- Housing of a hand-operated vacuum butterfly valve; 1,500 a year. Origin: where pipe and stem axes cross.
- Ends: KF40 (55 outside, recess 41.2 × 2.5, rim 3, back 15°, neck 44.5 at most), 65 apart at most; clamps need 7 behind each rim.
- Disc: its metal sweeps a 19.7 radius about the origin. When shut, its 3.93 rubber cord lies 6.1 towards the front, on a groove floor 16.66 from the origin, and needs 15% squeeze. Disc and ring, 39.2 across, enter from the rear; their screws are driven from the rear.
- Free passage 500 mm² past an 8.8 thick disc.
- Stem: 7.95 diameter up to 21.3, tip at −27; above, two 1.8 cord rings on 7.2 grooves at 23.4 and 26.7.
- Bush 10 × 12 × 5, flange 18 × 1, its top at 34.
- Stop pin 4 × 16, 14 left of the stem's axis when facing the rear, 4 proud, 890 N sideways.
- Below the axis: 45 at most.
- 1 bar outside, vacuum and mildly corrosive gas inside, −30 to 150 °C.

The sealing surfaces are round, so the body is turned from 304 bar, which resists the gas and has no casting pores. The flat and every stem bore follow in one milling set-up, which keeps them in line.

The ring needs 16.66 + 0.85 × 3.93 = 20 mm, so the seat is a sphere of that radius about the origin. It runs out into a 40 mm rear port that admits the 39.2 mm disc. A 3 mm radius leads from the 34 mm throat onto the seat. The throat leaves at least 610 mm² beside the disc.

A 10 mm bore squeezes the stem rings by 22%, and its 11 mm mouth swallows them at their free 10.8 mm. The 8.3 mm hole below it stays clear of the ring's track. The pivot hole is blind at −30, with 7 mm of wall beneath. The flat lies at 33, under the bush's flange. The pin's 12 mm hole stops 4 mm short of the bore. The drum is 36 mm wide in a length of 58 mm, leaving 8 mm for each clamp.

The part in CadQuery (millimetres):

```python
"""Body."""

from math import radians, sqrt, tan
import cadquery as cq

EDGE = 0.3  # broken edges
FLANGE_D, RIM, BACK_ANGLE = 55, 3, 15
RECESS_D, RECESS_DEPTH = 41.2, 2.5
NECK_D, NECK_R = 44.5, 0.4
FLANGE_ROOT = RIM + (FLANGE_D - NECK_D) / 2 * tan(radians(BACK_ANGLE))
LENGTH = 58
DRUM_D, DRUM_W, DRUM_CHAMFER = 75, 36, 0.8
FLAT_Z = 33
PORT_D, PORT_DEPTH = 39, 17
THROAT_D = 34
SEAT_D = 40  # a sphere about the stem's axis, which runs out into the rear port
LEAD_IN_R = 3  # eases the ring from the throat onto the seat
STEM_BORE, SEAL_FLOOR = 10, 21  # the stem's rings seal in this bore
PASS_D = 8.3  # clears the stem where it enters the seat, and stays out of the ring's track
PIVOT_BORE, PIVOT_FLOOR = 8, -30  # reamed, blind in the lower wall
BUSH_D = 12
BUSH_DEPTH, BUSH_MOUTH_D = 4.2, 12.4  # its seat, H7
MOUTH_D, MOUTH_ANGLE = 11, 60  # lead-in for the stem's rings
PIN_D = 4
PIN_DEPTH = 12
STOP_R = 14


def corners(body, places):
    """The circular edges of a turned body at the given (diameter, y) places."""
    return body.edges("%CIRCLE").filter(
        lambda e: any(abs(e.radius() - d / 2) < 0.001 and abs(e.Center().y - y) < 0.001 for d, y in places)
    )


face, side = LENGTH / 2, DRUM_W / 2
rear = [(DRUM_D / 2, side), (NECK_D / 2, side), (NECK_D / 2, face - FLANGE_ROOT), (FLANGE_D / 2, face - RIM),
        (FLANGE_D / 2, face), (RECESS_D / 2, face), (RECESS_D / 2, face - RECESS_DEPTH)]
front = [(r, -y) for r, y in reversed(rear)]

# centre of the lead-in arc, and the point where it meets the seat
lead_x = THROAT_D / 2 + LEAD_IN_R
lead_y = -sqrt((SEAT_D / 2 + LEAD_IN_R) ** 2 - lead_x**2)
ratio = SEAT_D / 2 / (SEAT_D / 2 + LEAD_IN_R)

body = (
    cq.Workplane("XY")
    .polyline([(THROAT_D / 2, PORT_DEPTH - face), (PORT_D / 2, PORT_DEPTH - face),
               (PORT_D / 2, RECESS_DEPTH - face), *front, *rear,
               (SEAT_D / 2, face - RECESS_DEPTH), (SEAT_D / 2, 0)])
    .tangentArcPoint((lead_x * ratio, lead_y * ratio), relative=False)
    .tangentArcPoint((THROAT_D / 2, lead_y), relative=False)
    .close()
    .revolve(360, (0, 0, 0), (0, 1, 0))
)
body = corners(body, [(NECK_D, -side), (NECK_D, side)]).fillet(NECK_R)
mouths = [(PORT_D, RECESS_DEPTH - face), (THROAT_D, PORT_DEPTH - face), (SEAT_D, face - RECESS_DEPTH)]
rims = [(d, y) for d in (RECESS_D, FLANGE_D) for y in (-face, face)]
body = corners(body, mouths + rims).chamfer(EDGE)

# flat on top of the drum
body = body.cut(
    cq.Workplane("XY", origin=(0, 0, FLAT_Z)).rect(2 * DRUM_D, 2 * DRUM_D).extrude(DRUM_D)
)
cheeks = body.faces("|Y").filter(lambda f: abs(abs(f.Center().y) - side) < 0.001).vals()
body = body.newObject([edge for cheek in cheeks for edge in cheek.outerWire().Edges()]).chamfer(DRUM_CHAMFER)

top = (0, 0, FLAT_Z)
body = body.faces(">Z").workplane(origin=top).hole(PIVOT_BORE, FLAT_Z - PIVOT_FLOOR)
body = body.faces(">Z").workplane(origin=top).hole(PASS_D, FLAT_Z)
body = body.faces(">Z").workplane(origin=top).cskHole(BUSH_D, BUSH_MOUTH_D, MOUTH_ANGLE, BUSH_DEPTH)
body = (
    body.faces(">Z").workplane(offset=-BUSH_DEPTH, origin=top)
    .cskHole(STEM_BORE, MOUTH_D, MOUTH_ANGLE, FLAT_Z - BUSH_DEPTH - SEAL_FLOOR)
)
body = body.faces(">Z").workplane(origin=top).pushPoints([(-STOP_R, 0)]).hole(PIN_D, PIN_DEPTH)

result = body
```
